The last shaft of a nutrunner takes 127.4 N m from the reducer to the socket, in both directions, at up to 395 rpm. Distances run inward from the drive's tip.

- Socket: 5/8 inch square, 15.8 mm across flats, 20 mm long, with a 5 mm cross hole at 10 mm for its pin.
- Two 6004 bearings, 20 mm bore and 12 mm wide, at 37.5 to 49.5 mm and 77 to 89 mm. Both are fitted from the drive's end. The outer one is held by a 1.2 mm circlip.
- The reducer's carrier begins at 91.6 mm. It has a splined bore of 24 involute teeth, module 0.8, 20 degrees pressure angle, 18.1 mm inside the teeth and 20.6 mm across their roots, down to 114.2 mm.
- A gear ends the free space at 115.1 mm.
- Oil mist outside, grease inside; 200 a year.

Both bearings must slide over the square, whose full diagonal would be 22.3 mm. Turning the end to 19.9 mm first rounds the corners and lets the 20 mm bearings pass.

The square is the weakest plain section: 127,400/(0.208 × 15.8³) = 155 MPa of shear, and more beside the cross hole. So the shaft is 42CrMo4, hardened after machining, with the journals ground last. A 1 mm lead-in on the flats helps the socket on.

At the inner end a 12 mm spline is hobbed. Each of its 24 teeth carries about 550 N, or some 40 MPa on the flank. The neck behind it is 17 mm, just under the 17.2 mm roots, so the hob runs out freely. A 24 mm collar, 2 mm thick, stops the inner bearing and stays 0.6 mm off the carrier.

Hobbing and grinding run between centres, so each end has a centre hole, 3 mm wide and 60 degrees. With one only at the drive's tip, the splined end would have no centre to run on.

The part in CadQuery (millimetres):

```python
"""Output shaft. z = 0 is its splined inner end, and the drive's tip is up, at z = 114.3; names in _Z are heights in the whole spindle."""

import cadquery as cq
from math import acos, cos, degrees, dist, pi, radians, sin, tan

TIP_Z = 209
PRESS = 0.01  # bearing and gear seats, k5
FLOAT = 0.1  # beside planets, carriers, keys and circlips
STACK_PLAY = 0.6
RELIEF_W, RELIEF_DEPTH = 1.5, 0.2  # beside ground shoulders
EDGE = 0.4
BEARING_BORE, BEARING_WIDTH = 20, 12  # 6004, tight on the shaft, sliding in the body
CLIP_GROOVE, CLIP_THICKNESS = 19, 1.2  # DIN 471, 20 mm shaft
DECK_Z = 33
PILOT_H = 3
BACKLASH = 0.04  # off each wheel
SPLINE_MODULE, SPLINE_TEETH = 0.8, 24
CAGE_L = 8
WASHER_T = 1
FIRST_W, SECOND_W = CAGE_L, 3 * CAGE_L
BUSH_T = 2
CHEEK = 6.5
FIRST_WINDOW, SECOND_WINDOW = (width + 2 * (WASHER_T + FLOAT) for width in (FIRST_W, SECOND_W))
FIRST_H = 27
FIRST_Z = DECK_Z - PILOT_H + BUSH_T + FLOAT
SECOND_Z = FIRST_Z + FIRST_H + FLOAT + BUSH_T
SPLINE_D = 20.4
SPLINE_L = 12
SUN_Z = FIRST_Z + CHEEK + FIRST_WINDOW
SUN_L = SECOND_Z + CHEEK + SECOND_WINDOW - SUN_Z
HOUSING_H = 76
BODY_Z = DECK_Z + HOUSING_H
BODY_H = 59.5
BEARING_PROUD = 3  # the front bearing is the mounting pilot
REAR_SEAT = 23
SQUARE, SQUARE_L, SQUARE_LEAD_IN, CROSS_HOLE_D = 15.8, 20, 1, 5  # 5/8 inch drive, ISO 1174
CENTRE_HOLE_D = 3
OUTPUT_Z = SUN_Z + SUN_L + STACK_PLAY + 2 * FLOAT
OUTPUT_L = TIP_Z - OUTPUT_Z
JOURNAL_D = BEARING_BORE + PRESS
SHOULDER = BODY_Z + REAR_SEAT - BEARING_WIDTH - OUTPUT_Z
CLIP_AT = BODY_Z + BODY_H + BEARING_PROUD - OUTPUT_Z
OUTPUT_COLLAR_H = 2
# each step is (diameter, upper end), each groove (diameter, low, high)
OUTPUT_STEPS = [(SPLINE_D, SPLINE_L), (17, SHOULDER - OUTPUT_COLLAR_H), (24, SHOULDER), (JOURNAL_D, CLIP_AT), (BEARING_BORE - FLOAT, OUTPUT_L)]
OUTPUT_GROOVES = [(JOURNAL_D - 2 * RELIEF_DEPTH, SHOULDER, SHOULDER + RELIEF_W), (CLIP_GROOVE, CLIP_AT, CLIP_AT + CLIP_THICKNESS + FLOAT)]


def polar(radius, angle):
    return radius * cos(radians(angle)), radius * sin(radians(angle))


def chamfered(steps, edge):
    """Corners (radius, height) along a stepped outside, with every open edge chamfered."""
    points, low = [], 0
    for k, (diameter, high) in enumerate(steps):
        radius = diameter / 2
        drops = [(diameter - steps[n][0]) / 2 if 0 <= n < len(steps) else 2 * edge for n in (k - 1, k + 1)]
        below, above = (max(drop, 0) if drop <= edge else min(edge, drop / 2) for drop in drops)
        points += [(radius - below, low), (radius, low + below), (radius, high - above), (radius - above, high)]
        low = high
    return [p for p, before in zip(points, [None] + points) if before is None or dist(p, before) > 1e-6]


def flank(radius):
    """Half the angle that a 20 degree involute tooth spans at this radius."""
    pitch_r, pressure = SPLINE_MODULE * SPLINE_TEETH / 2, radians(20)
    angle = acos(min(pitch_r * cos(pressure) / radius, 1))
    thickness = SPLINE_MODULE * pi / 2 - BACKLASH
    return degrees(thickness / (2 * pitch_r) + tan(pressure) - pressure - tan(angle) + angle)


def toothed(tip_d, root_d):
    """Outline of an involute wheel with a tooth on +x."""
    tip, root = tip_d / 2, root_d / 2
    foot = SPLINE_MODULE * SPLINE_TEETH * cos(radians(20)) / 2
    middle = (3 * foot + 2 * tip) / 5
    at_foot, at_middle, at_tip = flank(foot), flank(middle), flank(tip)
    step = 360 / SPLINE_TEETH
    wheel = cq.Workplane("XY").moveTo(*polar(root, -at_foot))
    for k in range(SPLINE_TEETH):
        turn = k * step
        wheel = (
            wheel.lineTo(*polar(foot, turn - at_foot))
            .threePointArc(polar(middle, turn - at_middle), polar(tip, turn - at_tip))
            .threePointArc(polar(tip, turn), polar(tip, turn + at_tip))
            .threePointArc(polar(middle, turn + at_middle), polar(foot, turn + at_foot))
            .lineTo(*polar(root, turn + at_foot))
            .threePointArc(polar(root, turn + step / 2), polar(root, turn + step - at_foot))
        )
    return wheel.close()


def tooth_gaps(length):
    """What the hob takes away."""
    pitch_d = SPLINE_MODULE * SPLINE_TEETH
    wheel = toothed(pitch_d + 2.2 * SPLINE_MODULE, pitch_d - 2.5 * SPLINE_MODULE).extrude(length)
    return cq.Workplane("XY").circle(pitch_d / 2 + 2 * SPLINE_MODULE).extrude(length).cut(wheel)


# turned outside, with a centre hole in each end for work between centres
centre_r = CENTRE_HOLE_D / 2
centre_depth = centre_r / tan(radians(30))
centres = [(centre_r, OUTPUT_L), (0, OUTPUT_L - centre_depth), (0, centre_depth), (centre_r, 0)]
shaft = (
    cq.Workplane("XZ")
    .polyline(chamfered(OUTPUT_STEPS, EDGE) + centres)
    .close()
    .revolve(360, (0, 0, 0), (0, 1, 0))
)
for diameter, low, high in OUTPUT_GROOVES:
    shaft = shaft.cut(cq.Workplane("XY", origin=(0, 0, low)).circle(diameter).circle(diameter / 2).extrude(high - low))

shaft = shaft.cut(tooth_gaps(SPLINE_L))

# square drive
shaft = shaft.cut(
    cq.Workplane("XY", origin=(0, 0, OUTPUT_L)).circle(SQUARE).rect(SQUARE, SQUARE).extrude(-SQUARE_L)
)
lead_in = (
    cq.Workplane("XZ", origin=(SQUARE / 2, 0, OUTPUT_L))
    .polygon(4, 2 * SQUARE_LEAD_IN)
    .extrude(SQUARE / 2, both=True)
)
for angle in range(0, 360, 90):
    shaft = shaft.cut(lead_in.rotate((0, 0, 0), (0, 0, 1), angle))
shaft = shaft.cut(
    cq.Workplane("YZ", origin=(0, 0, OUTPUT_L - SQUARE_L / 2)).circle(CROSS_HOLE_D / 2).extrude(SQUARE, both=True)
)

result = shaft
```
